Two turning joints in a monitor stand, the swivel and the portrait pivot, each need an axle that also clamps the joint's friction stack. One pattern should serve both: 200,000 a year.

From the outer face inwards, each stack has a plate (2.5 or 3 mm) with an 11 mm hole, 8.15 mm across two flats; the turning pieces, with round holes of 11 mm or more; and a 2 mm washer with the same flatted hole (in the pivot, another lies next to the plate). The last washer's far face is 10.2 mm from the outer face in the swivel and 10.0 mm in the pivot. Then come disc springs of 8.2 mm bore, 2.2 or 2.8 mm high in all, and an M8 lock nut 9.2 mm high.

Outside the plate there is only 3 mm of room. The clamp force is up to 780 N and the friction up to 2.1 N m. Turning the joint must never loosen the nut.

The nut stays put only if nothing that touches it turns. The neck is therefore 10.8 mm round with two flats 8 mm apart, which lock the stud to the plate and the washer to the stud. The round part still centres the turning pieces.

The neck is 9.7 mm long. It ends 0.3 mm below the washer's face in the shorter stack, so the springs press on the washer and not on the neck.

The length of 22 mm just fills the nut in the taller stack: 10 + 2.8 + 9.2. The thread starts at 11 mm, below the nut's seat in both joints, which leaves room to tighten. The head is 16 x 2.4 mm and stays 0.6 mm inside the room.

At 780 N the thread's core of 32.8 mm² carries 24 MPa, so soft C10C steel is enough. It is cold headed with its flats, thread rolled and zinc plated, with no cutting.

The part in FreeCAD (millimetres):

```python
"""Stud."""

import FreeCAD as App
import Part
from FreeCAD import Vector

NECK_CLEAR = 11
PLAY = 0.2
NECK = (NECK_CLEAR - PLAY, 8)
STUD_HEAD = (16, 2.4)
STUD_NECK = 9.7
STUD_L = 22
STUD_THREAD = 11


def double_d(d, flats, length):
    slab = Part.makeBox(flats, 2 * d, length, Vector(-flats / 2, -d, 0))
    return Part.makeCylinder(d / 2, length).common(slab)


def keyed_shank():
    """A round journal with two flats, then M8. The flats key a plate and the friction washers, so that turning can't undo the nut."""
    neck = double_d(*NECK, STUD_NECK)
    core = Part.makeCylinder(7.2 / 2, STUD_L)
    thread = Part.makeCylinder(8 / 2, STUD_THREAD, Vector(0, 0, STUD_L - STUD_THREAD))
    return neck.multiFuse([core, thread])


head = Part.makeCylinder(STUD_HEAD[0] / 2, STUD_HEAD[1], Vector(0, 0, -STUD_HEAD[1]))
rim = [e for e in head.Edges if e.CenterOfMass.z < -STUD_HEAD[1] + 0.01]
stud = head.makeChamfer(0.5, rim).fuse(keyed_shank()).removeSplitter()

result = stud
Part.show(result)
```
